Design the steering wheel for an open utility vehicle, around a given steel hub.

- Hub: 32 mm in diameter, 35 long, knurled, with a groove 6 wide and 2 deep that starts 14 mm below its top.
- An M16 nut with a 30 mm washer clamps it; nut and shaft end stand 23.5 mm above the hub's top. A 24 mm socket must reach the nut.
- A flat card plate, 150 x 183 mm, covers the middle, on two 4.8 mm tapping screws, 36 mm apart and 60 mm above the centre.
- The steering takes up to 26 Nm at the shaft; keep the rim force under 170 N.
- Knee room allows 400 mm overall.
- Drivers haul themselves aboard by the rim.
- Sun, rain, frost, bare hands and gloves.
- 2,000 a year.

The rim force sets the size. At 364 mm overall the hands sit at a radius of 171 mm, and 26 Nm takes 152 N.

The wheel is moulded in glass-filled nylon, PA6-GF30, straight over the hub. Knurl and groove lock the two, which saves a joint. Solid, a rim 22 x 21 mm would sink and cool slowly, so everything is cored from behind to 3.5 mm walls. The front stays smooth and round. Fingers also close round the back, though, and there walls that end in square edges, with no radius at all, would be too sharp for bare hands that haul a driver aboard. So the walls' edges at the back of the rim and spokes are rounded, to 1.5 mm outside and 1.65 mm inside. The ribs between them, only 2.4 mm thick there, have round backs of 1.3 mm radius, 0.2 mm lower than the walls. Only in the hollow behind the middle pad, where no hand pulls, do edges stay square.

Three spokes, 40 mm wide, leave the upper part open. Four ribs, 2.4 to 2.9 mm thick, run from the boss toward each: the outer two meet the spoke's side walls, and the inner two go on along its hollow to the rim. They stiffen it for when someone pulls himself up. That pull remains to be tested.

The middle pad is 24 mm high, just over the shaft's end, so the card plate lies flat on it. A 43 mm well takes the socket, and two small bosses take the plate's screws.

The model, in CadQuery:

```python
"""Steering wheel."""

import cadquery as cq

WHEEL_R = 182
WHEEL_BOSS = 35
WHEEL_HUB = 32
SPOKES, SPOKE_RIBS = (20, 160, 270), (-18, -6, 6, 18)  # angles; ribs from a spoke's middle line
CARD_SCREWS = [(-18, 60), (18, 60)]


def turned(profile):
    return cq.Workplane("XZ").polyline(profile).close().revolve(360, (0, 0, 0), (0, 1, 0))


def round_top(corners, r):
    """A closed section with its top corners rounded."""
    return cq.Sketch().polygon([*corners, corners[0]]).vertices(">Y").fillet(r)


STEERING_HUB = [(0, -WHEEL_BOSS), *((WHEEL_HUB / 2 - u, z) for u, z in ((0, -WHEEL_BOSS), (0, -20), (2, -20), (2, -14), (0, -14), (0, 0))), (0, 0)]


def wheel_body(inset=0):
    """Rim, three spokes and hub pad, flat at the back; with an inset, the hollow that is cored out of them."""
    section = round_top(
        [(20 - inset, 0), (18 - inset, 14 - inset), (inset - 18, 14 - inset), (inset - 20, 0)],
        6 - inset,
    )
    spoke = cq.Workplane("YZ").placeSketch(section).extrude(WHEEL_R - 12)
    body = cq.Workplane("XY")
    for a in SPOKES:
        body = body.union(spoke.rotate((0, 0, 0), (0, 0, 1), a))

    if inset:  # the rim's inner wall runs on across the spokes
        body = body.intersect(turned([(0, 0), (WHEEL_R - 22, 0), (WHEEL_R - 22.5, 21), (0, 21)]))

    section = round_top(
        [
            (WHEEL_R - 22 + inset, 0),
            (WHEEL_R - inset, 0),
            (WHEEL_R - 1 - inset, 21 - inset),
            (WHEEL_R - 21 + inset, 21 - inset),
        ],
        9.5 - inset,
    )
    rim = cq.Workplane("XZ").placeSketch(section).revolve(360, (0, 0, 0), (0, 1, 0))

    outline = cq.Sketch().rect(2 * (68 - inset), 2 * (78 - inset)).vertices().fillet(18 - inset)
    pad = cq.Workplane("XY").placeSketch(outline).extrude(24 - inset, taper=3)
    return body.union(rim).union(pad)


def wheel_core():
    """The hollow, less the ribs that run from the boss through the pad and along each spoke to the rim."""
    core = wheel_body(3.5)
    for a in SPOKES:
        for y in SPOKE_RIBS:
            rib = (
                cq.Workplane("YZ", origin=(0, y, 0))
                .polyline([(1.2, 0), (1.45, 22), (-1.45, 22), (-1.2, 0)])
                .close()
                .extrude(WHEEL_R)
            )
            core = core.cut(rib.rotate((0, 0, 0), (0, 0, 1), a))
    return core.edges().filter(lambda e: e.BoundingBox().zmin > 5).fillet(1)


def mouth(plane, a, b):
    """Section of the hollow's mouth between walls at a and b, flared over their back edges at a radius of 1.65."""
    return (
        cq.Workplane(plane)
        .moveTo(a - 1.24, -0.03)
        .lineTo(b + 1.24, -0.03)
        .threePointArc((b + 0.33, 0.43), (b - 0.15, 1.6))
        .lineTo(a + 0.15, 1.6)
        .threePointArc((a - 0.33, 0.43), (a - 1.24, -0.03))
        .close()
    )


def wheel_mouth():
    """Rounds the hollow's back edges along the rim and spokes, and the backs of the ribs there."""
    rim = mouth("XZ", WHEEL_R - 18.5, WHEEL_R - 3.5).revolve(360, (0, 0, 0), (0, 1, 0))
    ends = mouth("XZ", 55, WHEEL_R - 22).revolve(360, (0, 0, 0), (0, 1, 0))
    spoke = mouth("YZ", -16.3, 16.3).extrude(WHEEL_R).intersect(ends)  # a little narrow, since the spoke's walls lean in
    tool = rim
    for a in SPOKES:
        tool = tool.union(spoke.rotate((0, 0, 0), (0, 0, 1), a))
    for a in SPOKES:
        for y in SPOKE_RIBS:
            back = cq.Workplane("YZ", origin=(0, y, 1.5)).circle(1.3).extrude(WHEEL_R)
            tool = tool.cut(back.rotate((0, 0, 0), (0, 0, 1), a))
    return tool


result = (
    wheel_body()
    .faces("<Z").edges().fillet(1.5)  # the outer edges at the back, where fingers close
    .cut(wheel_core())
    .cut(wheel_mouth())
    .union(turned([(0, -WHEEL_BOSS), (19.5, -WHEEL_BOSS), (20, -4), (25, -4), (26, 22), (0, 22)]))
    .cut(turned(STEERING_HUB))
    .cut(turned([(0, 0), (21.5, 0), (22.5, 25), (0, 25)]))
)
for x, y in CARD_SCREWS:
    post = turned([(0, 10), (4.6, 10), (4.9, 22), (0, 22)])
    hole = turned([(0, 12.5), (1.85, 12.5), (2, 24), (0, 24)])
    result = result.union(post.translate((x, y, 0))).cut(hole.translate((x, y, 0)))
```
